On a robot's upper back, a central panel has to carry a ring light and a docking socket, and let the computer's warm air out. Heights z and sides y are in mm from the waist joint; x is forward.

- Opening in the surrounding panel: round below, 63 radius about z 296; narrowest at z 392, 92 wide; widening above until the neck's collar covers it near z 435.
- The trunk's surface is at x -162 from z 270 to 330.
- Ring light: 107.6 outside, 90 inside, 12 thick. Socket: 86 in diameter, 9 thick, inside the ring. Each has a two-core lead.
- Fan: 50 square, centred at z 380, rear face at x -114. Its free ring is 46 outside, 22 inside.
- M3 posts end at x -99.35, y ±36, z 358.
- Needed: 1,000 a year.

The fan's free ring has an area of 1,282 mm2, and the grille shouldn't choke it. Six slots of 72 x 3 mm give just under 1,300 mm2. They lie from z 370 to 400, behind the upper two thirds of the fan, and 72 mm fits the panel's narrowest width with about 10 mm left on each side.

Below them a round recess, 108 mm in diameter with its floor at x -150, takes ring light and socket. It is 12 mm deep in the middle, so the light stands only 2 to 6 mm proud of the curved back. Two 5 mm holes pass the leads, one in the middle and one under the ring.

Everything opens backward, so PC-ABS moulds it in one draw, with a 2.5 mm wall and 2 degrees of draft in the recess. Two long wells reach in to the posts, just below the first slot, and hold M3 screws on 2 mm floors. The outline stands 0.3 mm inside its seam line.

CAD program (CadQuery, mm):

```python
"""Spine panel."""

import math
import cadquery as cq

BOTH = (1, -1)
FAR = 900  # beyond every piece
T6 = 6.35
WALL = 2.5
STANDOFF = 40  # hexagon spacers under the covers
SEAM = 0.3  # each cover stands this far back from a seam
WELL_FLOOR, WELL_PLAY, WELL_WALL = 2, 1.1, 1.7  # screw wells of the covers
CLEAR = 3.4  # ISO 273
HEAD = 5.5  # ISO 4762


def belt(*circles):
    """A wire on YZ, laid anticlockwise round circles (u, v, r); r = 0 is a corner, r < 0 a hollow."""
    turns, runs = [], []
    for (u, v, r), (p, q, s) in zip(circles, circles[1:] + circles[:1]):
        turns.append(math.atan2(q - v, p - u) - math.acos((r - s) / math.hypot(p - u, q - v)))
    for k, (u, v, r) in enumerate(circles):
        a, b = turns[k - 1], turns[k]
        sweep = (b - a) % math.tau if r > 0 else -((a - b) % math.tau)
        runs.append([(u + r * math.cos(t), v + r * math.sin(t)) for t in (a, a + sweep / 2, b)])
    wire = cq.Workplane("YZ").moveTo(*runs[0][0])
    for k, ((first, middle, last), circle) in enumerate(zip(runs, circles)):
        if k:
            wire = wire.lineTo(*first)
        if circle[2]:
            wire = wire.threePointArc(middle, last)
    return wire.close()


def rod(at, d, length, draft=0):
    """A cylinder from a point towards the back; with draft, a cone that widens on its way."""
    way = cq.Vector(-1, 0, 0)
    if draft:
        wide = d / 2 + length * math.tan(math.radians(draft))
        return cq.Solid.makeCone(d / 2, wide, length, cq.Vector(*at), way)
    return cq.Solid.makeCylinder(d / 2, length, cq.Vector(*at), way)


def section(z, half, back, front, before, behind, slope):
    """A superellipse across Z, widest at x = 0; both halves lean in from there by slope, the draft."""
    edges = []
    turns = [k * math.pi / 200 for k in range(201)]
    for high, power in ((front, before), (back, behind)):
        lean = min(slope * abs(high), 0.6 * half)
        rise = [math.sin(t) ** (2 / power) if 0 < k < 200 else 0 for k, t in enumerate(turns)]
        across = [math.copysign(abs(math.cos(t)) ** (2 / power), math.cos(t)) for t in turns]
        fine = [complex((half - lean * r) * a, high * r) for a, r in zip(across, rise)]
        run = [0]
        for a, b in zip(fine, fine[1:]):
            run.append(run[-1] + abs(b - a))
        between = []
        for k in range(1, 12):
            s = run[-1] * k / 12
            i = sum(far <= s for far in run) - 1
            between.append(fine[i] + (fine[i + 1] - fine[i]) * (s - run[i]) / (run[i + 1] - run[i]))
        points = [cq.Vector(p.imag, -p.real, z) for p in (fine[0], *between, fine[-1])]
        ways = [cq.Vector(way * high, lean, 0).normalized() * (run[-1] / 12) for way in BOTH]
        edges.append(cq.Edge.makeSpline(points, tangents=ways, parameters=list(range(13)), scale=False))
    return cq.Wire.assembleEdges(edges)


def even(rows, count=22):
    """Rows at even steps, on curves that pass through the given ones and never overshoot them."""
    pairs = list(zip(rows, rows[1:]))
    steps = [math.hypot(b[0] - a[0], max(abs(v - u) for u, v in zip(a[1:4], b[1:4]))) for a, b in pairs]
    rates = [[(v - u) / h for u, v in zip(a, b)] for (a, b), h in zip(pairs, steps)]
    inner = [[2 * p * q / (p + q) if p * q > 0 else 0 for p, q in zip(a, b)] for a, b in zip(rates, rates[1:])]
    slopes, out = [rates[0], *inner, rates[-1]], []
    for i in range(count):
        s, k = i * sum(steps) / (count - 1), 0
        while k < len(steps) - 1 and s > steps[k]:
            s, k = s - steps[k], k + 1
        t, h = s / steps[k], steps[k]
        weights = ((1 + 2 * t) * (1 - t) ** 2, t * t * (3 - 2 * t), t * (1 - t) ** 2 * h, t * t * (t - 1) * h)
        out.append([sum(w * v for w, v in zip(weights, values)) for values in zip(*pairs[k], slopes[k], slopes[k + 1])])
    return out


def skin(rows, wall=0, draft=1.5):
    """A smooth solid through rows (z, half width, back, front, fullness in front, fullness behind).

    With wall, the room inside it.
    """
    inset = []
    for k, r in enumerate(rows):
        a, b = rows[max(k - 1, 0)], rows[min(k + 1, len(rows) - 1)]
        sizes = [r[i] + way * wall * math.hypot(1, (b[i] - a[i]) / (b[0] - a[0])) for i, way in ((1, -1), (2, 1), (3, -1))]
        inset.append([r[0], *sizes, *r[4:]])
    if wall:
        inset[0][0] -= 1
        inset[-1][0] += 1
    laid, wires = even(inset), []
    for k, r in enumerate(laid):
        a, b = laid[max(k - 1, 0)], laid[min(k + 1, len(laid) - 1)]
        steep = min(math.hypot(1, abs(b[1] - a[1]) / (b[0] - a[0])), 4)
        wires.append(section(*r, math.tan(math.radians(draft)) * steep))
    return cq.Solid.makeLoft(wires)


TORSO_ROWS = ((0.5, 108, -108, 108, 2, 2), (60, 103, -109, 110, 2.1, 2), (130, 107, -124, 117, 2.3, 2), (200, 124, -146, 127, 2.5, 2.1),
              (270, 144, -162, 135, 2.7, 2.3), (330, 152, -162, 137, 2.7, 2.6), (380, 145, -147, 114, 2.4, 2.5), (420, 108, -126, 80, 2, 2.2),
              (460, 62, -94, 50, 2, 2.1), (492, 49, -72, 38, 2, 2), (548, 46, -61, 34, 2, 2))
NECK_LINE = ((-50, 460), (-150, 424))  # foot of the black collar
RING_Z = 296
RING_D = 108
RING_X = -150
RING_LEADS = (RING_Z, RING_Z - 49)
FRAME_X = 53
FRAME_OUT = FRAME_X + T6
COVER_POSTS = [(36, 358), (-36, 358)]
PARTING = -70


def over_line(a, b):
    """All that lies above the line from a to b, seen from the side."""
    (ax, az), (bx, bz) = a, b
    start = (ax + (ax - bx) * 3, az + (az - bz) * 3)
    end = (bx + (bx - ax) * 3, bz + (bz - az) * 3)
    corners = [start, end, (end[0], FAR), (start[0], FAR)]
    return cq.Workplane("XZ").polyline(corners).close().extrude(FAR, both=True)


def spine_region(g=0):
    return belt(
        (0, RING_Z, 63 + g), (146, 392, -100 + g), (56 + g, 480, 0), (-56 - g, 480, 0), (-146, 392, -100 + g)
    ).extrude(-FAR)


grille = (
    cq.Workplane("YZ")
    .pushPoints([(0, z) for z in range(370, 402, 6)])
    .rect(72, 3)
    .extrude(-FAR)
    .edges("|X")
    .fillet(1)
)

form = (
    cq.Workplane(obj=skin(TORSO_ROWS))
    .intersect(spine_region(-SEAM))
    .cut(over_line(*NECK_LINE))
    .cut(rod((RING_X, 0, RING_Z), RING_D, 30, draft=2))
    .cut(grille)
)
for z in RING_LEADS:
    form = form.cut(rod((0, 0, z), 5, FAR))

room = cq.Workplane(obj=skin(TORSO_ROWS, WALL)).cut(
    rod((RING_X + WALL, 0, RING_Z), RING_D + 2 * WALL, 30, draft=2), clean=False
)

# screws that lie in wells of the cover
foot = -(FRAME_OUT + STANDOFF)
bore = HEAD + WELL_PLAY
for y, z in COVER_POSTS:
    room = room.cut(rod((foot, y, z), bore + 2 * WELL_WALL, 90, draft=1), clean=False)
    form = form.cut(rod((foot - WELL_FLOOR, y, z), bore, 90, draft=1), clean=False)
    form = form.cut(rod((foot + 1, y, z), CLEAR, WELL_FLOOR + 1), clean=False)

below = cq.Workplane("YZ", origin=(PARTING, 0, 0)).rect(2 * FAR, 2 * FAR).extrude(FAR)

result = form.cut(below, clean=False).cut(room, clean=False)
```
